- Props a sloping solar panel off a buoy's tower and holds its angle.
- Pinned at both ends by M8 bolts on parallel axes, 375 mm apart.
- Each end sits in a U-shaped bracket, 21.4 mm wide inside, with its floor 18.4 mm from the pin. The bolt is tightened to 15 N m and draws the bracket's cheeks onto the strut.
- The strut must turn about its pin while the panel is fitted.
- Load: 400 N, push or pull, in a gale.
- Sea air and sun; fitted by hand on deck.
- 480 a year.

The bracket settles the section. A 20 mm square tube enters with 1.4 mm to spare, which allows for scatter in the brackets, and gives the cheeks flat sides to close on. The walls are 3 mm because the bolt squeezes the tube across its hollow.

The gale is a small load for it. Euler's formula has the tube buckle at π² × 69,000 × 10,100 / 375², about 49 kN. On its 204 mm² that is 240 MPa, where 6061-T6 already yields, so a tube this short gives way sooner: by Johnson's formula at 49 × (1 − 49 / (4 × 49)), about 37 kN, against 400 N. Bearing on two 3 mm walls is 400 / (2 × 3 × 8) = 8 MPa.

Each end stands 11 mm beyond its pin. Its corners then swing at a radius of 15 mm and clear the bracket's floor by 3 mm, so square saw cuts will do.

The strut is 6061, sawn to 397 mm and cross-drilled 8.5 mm at both ends. It is the same either way round.

CAD program (CadQuery, mm):

```python
"""Strut."""

import cadquery as cq

PIN_HOLE = 8.5
STRUT, STRUT_WALL = 20, 3
STRUT_L = 375
STRUT_END = 11
POST = 20  # the cutter of a cross hole reaches this far to each side of the middle line
TUBE_CORNER = 2  # outer radius of the square tubes


def box_tube(w, h, wall, length):
    bore = cq.Workplane("YZ").rect(w - 2 * wall, h - 2 * wall).extrude(length)
    return (
        cq.Workplane("YZ")
        .rect(w, h)
        .extrude(length)
        .edges("|X")
        .fillet(TUBE_CORNER)
        .cut(bore)
    )


def cross_drilled(bar, d, spots):
    """A bar along x with cross holes along y."""
    holes = (
        cq.Workplane("XZ")
        .pushPoints([(x, 0) for x in spots])
        .circle(d / 2)
        .extrude(POST, both=True)
    )
    return bar.cut(holes)


def make_strut():
    tube = box_tube(STRUT, STRUT, STRUT_WALL, STRUT_L + 2 * STRUT_END)
    return cross_drilled(tube, PIN_HOLE, (STRUT_END, STRUT_END + STRUT_L))


result = make_strut()
```
